This is the pivot of a compact scissor lift in a pallet robot. In its hardest place it sits in 15 mm holes of two fixed steel lugs, 8 mm thick, whose middle planes lie 31 mm either side of the lift's centre. Outside them two 8 mm links, with middle planes 49.2 mm from the centre, swing on it through 33° in dry 15 mm bushes. Each link can pull with 5.3 kN when the load rocks onto two of four lifts. The robot's walls stand 60 mm either side of the centre, and the pivot is fitted before the lift goes in. Each robot uses twelve, so the yearly quantity is 2,400.

At 2,400 a year the cheapest hard skin is one that is bought ready. I cut the pin from 15 mm hardened shaft steel and grind it to 14.95 mm so that it slides through the lugs. That takes only about 0.025 mm off the hard skin all round, and the fresh ground surface is the one that runs in the dry bushes.

The links pull 18.2 mm outside the lugs' middle planes, so each end bends with 5.3 kN × 18.2 mm = 96 N m. The pin's section modulus is 328 mm³. The stress is about 290 MPa, which hardened shaft steel takes but a soft mild steel pin would not.

A head or a nut would be hard to fit beside the walls. The links end 53.2 mm from the centre and the walls begin at 60. I therefore turn a 1.1 mm circlip groove near each end, with room for a 0.5 mm shim inside it. The pin is 112.6 mm long and stays 3.7 mm clear of each wall. Both ends are alike, so it can't be fitted the wrong way round.

The part in CadQuery (millimetres):

```python
"""Long lift pin."""

import cadquery as cq

HEAD_W = 70
LINK_T = 8
PIN_D = 15
PIN_PLAY = 0.05
SHIM_T = 0.5
INNER_LINK_X = HEAD_W / 2 + 1.1
OUTER_LINK_X = INNER_LINK_X + LINK_T + 1.1


def turn(*profile):
    """Revolves (diameter, z) points about z."""
    return (
        cq.Workplane("XZ")
        .polyline([(d / 2, z) for d, z in profile])
        .close()
        .revolve(360, (0, 0, 0), (0, 1, 0))
    )


def break_ends(part, size=0.5):
    """Lead-in chamfers on both end faces of a turned piece."""
    return part.faces("<Z or >Z").edges("%CIRCLE").chamfer(size)


link_x = OUTER_LINK_X

groove, d = link_x + LINK_T + SHIM_T + 0.1, PIN_D - PIN_PLAY
half = [(d, groove), (14.3, groove), (14.3, groove + 1.1), (d, groove + 1.1), (d, groove + 2.5), (0, groove + 2.5)]  # grooves DIN 471
pin = turn(*half, *[(d, -z) for d, z in half[::-1]])

result = break_ends(pin, 0.3)
```
